Lower deck of a small maze robot; one a year. Datum: deck centre and top face; x along the axle, forward is −y.

- Fits a 138 mm circle and slides past wall ends without catching.
- Tyres 65 × 26, mid-planes at x = ±38.5, axle 11.5 above the top.
- Four M3 rods on a 117 circle, at 45 degrees to the axes.
- Motor bracket: sole x 1 to 9.5, y −17.5 to 12, 1.6 below the top; M3 screws at x 5.25, y −0.5 and 7.5. A second one is turned by 180 degrees.
- Sensor feet 9.5 × 4.5, reaching 3 down: two with front faces at y −45.5, centred on x ±30.5; two with outer faces at x ±15.5, centred on y −55.5.
- M3 posts at (±17.5, 44.5).
- Skid bushes, 15 across, at (0, ±50), pushed in from below; their 45 degree cone narrows to 12.6, 1.0 below the top. Up to 54 N upward; wires leave above.
- 50 N sideways at the rim beside a wheel.

One piece with this many pockets calls for filament printing. I print it in PLA, flat, with the seats upward. A 24-sided disc, 130 mm over its corners and 5 mm thick, stays inside the circle.

The wheel openings start at x = 23, 2.5 mm from the tyre, and run to y = ±35; at the top face the tyre reaches 30.4. Outside each I leave a 5 mm strip, so the rim is closed and no wall end can hook it. As a straight clamped beam it sees 50 × 70 / 8 = 440 N mm, about 21 MPa.

Brackets and sensor feet drop into pockets with 0.2 mm play a side, which place them before glue or screws go in. The 3 mm sensor pockets leave a 2 mm floor.

Each skid hole is a 15.4 mm bore, 2.6 deep, then a 45 degree funnel that narrows to 10.6 at the top. The bush's cone stops in it, so plastic takes the knocks. The neck lets the wires out and takes glue.

The model, in CadQuery:

```python
"""Lower disc. Here z = 0 is the underside; the brief's datum, the top face, lies at z = 5."""

import cadquery as cq

DISC_D = 130  # over the corners
DISC_FLATS = 24
DISC_T = 5
DISC_EDGE = 0.4
RIM_W = 5  # the strip that runs round each wheel
OPENING_X = 23  # inner side of a wheel opening
OPENING_L = 70
ROD_CIRCLE = 117
SEAT_DEPTH, HOLDER_SEAT = 1.6, 3  # pockets that locate the brackets and the holders
SEAT_PLAY = 0.2  # a side
M3_HOLE = 3.4
GEARBOX_X = 9.5  # inner face
BRACKET_T = 8.5
BRACKET_Y = (-17.5, 12)
FOOT_BOLTS = (-0.5, 7.5)
HOLDER_W = 9.5
HOLDER_T = 4.5
FRONT_SENSOR = (30.5, -45.5)  # middle of the face
SIDE_SENSOR = (15.5, -55.5)
SKID_Y = 50
BUSH_D = 15
BUSH_SEAT = 2.6
FUNNEL = (BUSH_D / 2 + SEAT_PLAY, 5.3, DISC_T - BUSH_SEAT)  # radii and height of the way for a skid's legs
SPACER_AT = (17.5, 44.5)
SIDES = (1, -1)  # left and right drive
SPACERS = [(s * SPACER_AT[0], SPACER_AT[1]) for s in (1, -1)]
BRACKET_X = GEARBOX_X - BRACKET_T / 2


def disc_blank():
    return (
        cq.Workplane("XY")
        .polygon(DISC_FLATS, DISC_D)
        .extrude(DISC_T)
        .faces("<Z")
        .edges()
        .chamfer(DISC_EDGE)  # takes up the first layer's spread
        .faces(">Z")
        .workplane(origin=(0, 0, DISC_T))
        .polarArray(ROD_CIRCLE / 2, 45, 360, 4)
        .hole(M3_HOLE)
    )


# for the wheels
opening = (
    cq.Workplane("XY")
    .box(DISC_D / 2 - OPENING_X, OPENING_L, DISC_T, centered=(False, True, False))
    .edges("|Z and <X")
    .fillet(2)
    .translate((OPENING_X, 0, 0))
    .intersect(cq.Workplane("XY").polygon(DISC_FLATS, DISC_D - 2 * RIM_W).extrude(DISC_T))
)
disc = disc_blank().cut(opening).cut(opening.mirror("YZ"))

disc = (
    disc.faces(">Z")
    .workplane(origin=(0, 0, DISC_T))
    # the brackets' seats
    .pushPoints([(s * BRACKET_X, s * sum(BRACKET_Y) / 2) for s in SIDES])
    .rect(BRACKET_T + 2 * SEAT_PLAY, BRACKET_Y[1] - BRACKET_Y[0] + 2 * SEAT_PLAY)
    .cutBlind(-SEAT_DEPTH)
    # the holders' seats
    .pushPoints([(s * FRONT_SENSOR[0], FRONT_SENSOR[1] + HOLDER_T / 2) for s in (1, -1)])
    .rect(HOLDER_W + 2 * SEAT_PLAY, HOLDER_T + 2 * SEAT_PLAY)
    .cutBlind(-HOLDER_SEAT)
    .pushPoints([(s * (SIDE_SENSOR[0] - HOLDER_T / 2), SIDE_SENSOR[1]) for s in (1, -1)])
    .rect(HOLDER_T + 2 * SEAT_PLAY, HOLDER_W + 2 * SEAT_PLAY)
    .cutBlind(-HOLDER_SEAT)
    .pushPoints([(s * BRACKET_X, s * y) for s in SIDES for y in FOOT_BOLTS] + SPACERS)
    .hole(M3_HOLE)
)

# a skid's bush seats in a funnel, whose neck is filled with glue
funnel = (
    cq.Workplane("XZ")
    .polyline([(0, 0), (FUNNEL[0], 0), (FUNNEL[0], BUSH_SEAT), (FUNNEL[1], BUSH_SEAT + FUNNEL[2]), (0, BUSH_SEAT + FUNNEL[2])])
    .close()
    .revolve(360, (0, 0, 0), (0, 1, 0))
)
for y in (-SKID_Y, SKID_Y):
    disc = disc.cut(funnel.translate((0, y, 0)))

result = disc
```
